Oil leaving a machine's work tank falls through two openings in the tank's floor. A shallow trough under the floor must collect it and pass it to a hose. Positions are from the tank's left edge (x) and rear edge (y, forward).

- Openings: x = 10 to 180, y = 15 to 110; and x = 9 to 30, y = 120 to 280.
- Two flat plates, 2 mm thick, close the trough's ends. Their outer faces lie at y = 0 and y = 290.
- Outlet: a tube of 48 mm outside diameter at x = 42, y = 250.
- A supply pipe rises through the trough inside a sleeve of 32 mm outside diameter, at x = 87, y = 60.
- The table slide's end stands at x = 208. At one end of travel a guideway passes beneath, 89 mm below the floor's underside.
- Up to 110 l/min of mineral oil, without leaks.
- Make 200 a year.

The trough has to reach under both floor openings yet pass over a guideway. It is a U of 2 mm DC01, 195 mm wide and 35 mm deep outside, welded to the floor's underside.

The width covers the wider opening with 13 mm to spare at its right and still clears the slide by 13 mm. The shallow depth leaves 54 mm above the guideway when the table is at the end of its travel.

Only the two long sides are bent, at 2 mm inner radius. Folding up all four would leave notched corners to be welded shut, while the separate end plates need one plain seam each. The U is therefore 286 mm long, and the two plates bring it to 290 mm.

Two holes are cut in the flat sheet, 48.5 mm for the outlet and 32.5 mm for the sleeve, so each tube can be welded in all round. Holes of the tubes' own diameters would leave no clearance, and a tube at the upper end of its tolerance would not go in. The extra 0.5 mm leaves a gap of 0.25 mm all round, which the weld closes. Powder coating follows, once all seams are closed.

The model, in OpenSCAD:

```openscad
// Sump. Its origin is the middle of its underside, with x to the right, y to the rear and z up.
// The places below are from the middle of the table slide's top: the tank's left edge is x = -645, its rear edge y = 300.

$fn = 96;
eps = 0.01;

SKIN = 2;
TANK_LEFT = -645;
TANK_REAR = 300;
SUMP_L = 195;
SUMP_W = 290;
SUMP_H = 35;
SUMP = [TANK_LEFT + SUMP_L / 2, TANK_REAR - SUMP_W / 2, -SUMP_H];
DRAIN = [-603, 50, -SUMP_H];
DRAIN_D = 48;
RISER_Y = 240;
RISER_SLEEVE = [-558, RISER_Y, -SUMP_H - 4];
RISER_SLEEVE_D = 32;
RISER_SLEEVE_L = 300;
TUBE_PLAY = 0.5;  // on the diameter: the tubes go in freely, and the weld closes the gap

// A cylinder over the span along z of a place.
module rounds(d, span, place = [0, 0, 0]) {
    translate(place + [0, 0, span[0]])
        cylinder(d = d, h = span[1] - span[0]);
}

// A rectangle standing on y = 0, with its lower corners rounded.
module trough(l, h, r) {
    hull() {
        for (x = [r - l / 2, l / 2 - r])
            translate([x, r]) circle(r);
        translate([-l / 2, r]) square([l, h - r]);
    }
}

// Bent sheet, each bend with an inner radius of SKIN.
module sump_section() {
    difference() {
        trough(SUMP_L, SUMP_H, 2 * SKIN);
        translate([0, SKIN])
            trough(SUMP_L - 2 * SKIN, SUMP_H - SKIN + eps, SKIN);
    }
}

module sump() {
    difference() {
        rotate([90, 0, 0])
            linear_extrude(SUMP_W - 2 * SKIN, center = true)
                sump_section();
        rounds(DRAIN_D + TUBE_PLAY, [-eps, SKIN + eps], DRAIN - SUMP);
        rounds(RISER_SLEEVE_D + TUBE_PLAY, [0, RISER_SLEEVE_L], RISER_SLEEVE - SUMP);
    }
}

sump();
```
